- Fixed half of a drone's outrunner motor: it holds windings and bearings and bolts to the arm.
- Datum: centre of the mounting face, z up.
- Arm: a 32.2 mm centring hole, four M4 screws from below on a 40 mm circle at 45°, 3.5 mm of arm under their heads; two M3 screws at (0, ±21.5); six 16 mm air holes on a 67 mm circle, from 0°.
- Stator: bore 60.64 mm, 20 mm long, underside at z = 6.5; its windings hang 2.7 mm lower.
- Two bearings 15 × 28 × 7 mm, undersides at z = 4 and 20.5.
- Rotor: 88 mm across, its skirt starts at z = 3.6, its hub at z = 28.9. The air gap is 0.3 mm.
- Loads: 139 N upward, through the lower bearing; 5.5 N m of torque.
- Outdoors; 1,200 a year.

An air gap of 0.3 mm rules this part: bearing seats and stator seat must share one axis. So it is turned from 6061-T6, with the closest tolerances on those seats, and then drilled and hollowed on the mill.

The bearings press into a 33 mm hub from both ends. Each stops at a shoulder with a 25 mm bore. The rotor's pull draws the lower bearing up against its shoulder, so thrust never works on the press fit.

The stator sits on a drum 60.6 mm across with a 1 mm wall. A solid core there would only add weight.

The flange is 88 mm wide and 2 mm thick, which leaves 1.6 mm under the spinning skirt. Six 16 mm holes match the arm's, and a 3 mm gap under the drum lets their air reach the windings. Round the hub the boss is 6.5 mm thick, all of it thread for the M4 screws. A 32 mm pilot, 2 mm long, centres the motor on the arm.

CAD program (CadQuery, mm):

```python
"""Motor base."""

import math
import cadquery as cq


def sin(degrees):
    return math.sin(math.radians(degrees))


def cos(degrees):
    return math.cos(math.radians(degrees))


def polar(radius, degrees):
    return radius * cos(degrees), radius * sin(degrees)


LEAD_IN = 0.4
MOTOR_D = 88
BASE_T, BASE_BOSS_D, BASE_HUB_D, BASE_H = 2, 50, 33, 27.5
CARRIER_D, CARRIER_WALL, CARRIER_TOP, CARRIER_LEDGE_D, CARRIER_Z = 60.6, 1, 20.5, 63, 5  # the base's drum, on which the stator is bonded
PILOT_D = 32
PILOT_L = 2
MOTOR_BOLTS = [polar(20, 45 + 90 * k) for k in range(4)]
VENT_D, VENTS = 16, [polar(33.5, 60 * k) for k in range(6)]  # the windings' three leads leave through one
BEARING_D = 28
BEARING_W = 7
BEARING_Z = (4, BASE_H - BEARING_W)
BEARING_SEAT_D, BEARING_SHOULDER_D = BEARING_D - 0.017, 25  # fit M6, from its lower limit
STATOR_Z = 6.5
ESC_BOLTS = [(0, 21.5), (0, -21.5)]
BASE_OUTSIDE = [  # diameter, z; from the top
    (BASE_HUB_D - 2 * LEAD_IN, BASE_H), (BASE_HUB_D, BASE_H - LEAD_IN), (BASE_HUB_D, CARRIER_TOP), (CARRIER_D - 2 * LEAD_IN, CARRIER_TOP), (CARRIER_D, CARRIER_TOP - LEAD_IN),
    (CARRIER_D, STATOR_Z), (CARRIER_LEDGE_D, STATOR_Z), (CARRIER_LEDGE_D, BASE_T), (MOTOR_D, BASE_T), (MOTOR_D, 0)]
CARRIER_BORE = CARRIER_D - 2 * CARRIER_WALL
BASE_PILOT = [(PILOT_D - 2 * LEAD_IN, -PILOT_L), (PILOT_D, LEAD_IN - PILOT_L), (PILOT_D, 0)]
BASE_UPPER_SEAT = [(BEARING_D + 2 * LEAD_IN, BASE_H), (BEARING_SEAT_D, BASE_H - LEAD_IN), (BEARING_SEAT_D, BEARING_Z[1]), (BEARING_SHOULDER_D, BEARING_Z[1])]
BASE_LOWER_SEAT = [(BEARING_D + 2 * LEAD_IN, -PILOT_L), (BEARING_D + LEAD_IN, LEAD_IN - PILOT_L), (BEARING_D + LEAD_IN, BEARING_Z[0] - LEAD_IN), (BEARING_SEAT_D, BEARING_Z[0]),
                   (BEARING_SEAT_D, BEARING_Z[0] + BEARING_W), (BEARING_SHOULDER_D, BEARING_Z[0] + BEARING_W)]

# the air passes under the drum
air_gap = (
    cq.Workplane("XY", origin=(0, 0, BASE_T))
    .circle(MOTOR_D / 2).circle(BASE_BOSS_D / 2)
    .extrude(CARRIER_Z - BASE_T)
)
drum_bore = (
    cq.Workplane("XY", origin=(0, 0, STATOR_Z))
    .circle(CARRIER_BORE / 2).circle(BASE_HUB_D / 2)
    .extrude(CARRIER_TOP - STATOR_Z)
)

base = (
    cq.Workplane("XZ")
    .polyline([(d / 2, z) for d, z in BASE_OUTSIDE + BASE_PILOT[::-1] + BASE_LOWER_SEAT + BASE_UPPER_SEAT[::-1]])
    .close()
    .revolve(360, (0, 0, 0), (0, 1, 0))
    .cut(air_gap)
    .cut(drum_bore)
)
base = base.copyWorkplane(cq.Workplane("XY")).pushPoints(VENTS).circle(VENT_D / 2).cutBlind(BASE_T)
base = base.copyWorkplane(cq.Workplane("XY")).pushPoints(MOTOR_BOLTS).circle(4 / 2).cutBlind(BASE_H)  # M4
base = base.copyWorkplane(cq.Workplane("XY")).pushPoints(ESC_BOLTS).circle(3 / 2).cutBlind(BASE_H)  # M3

result = base
```
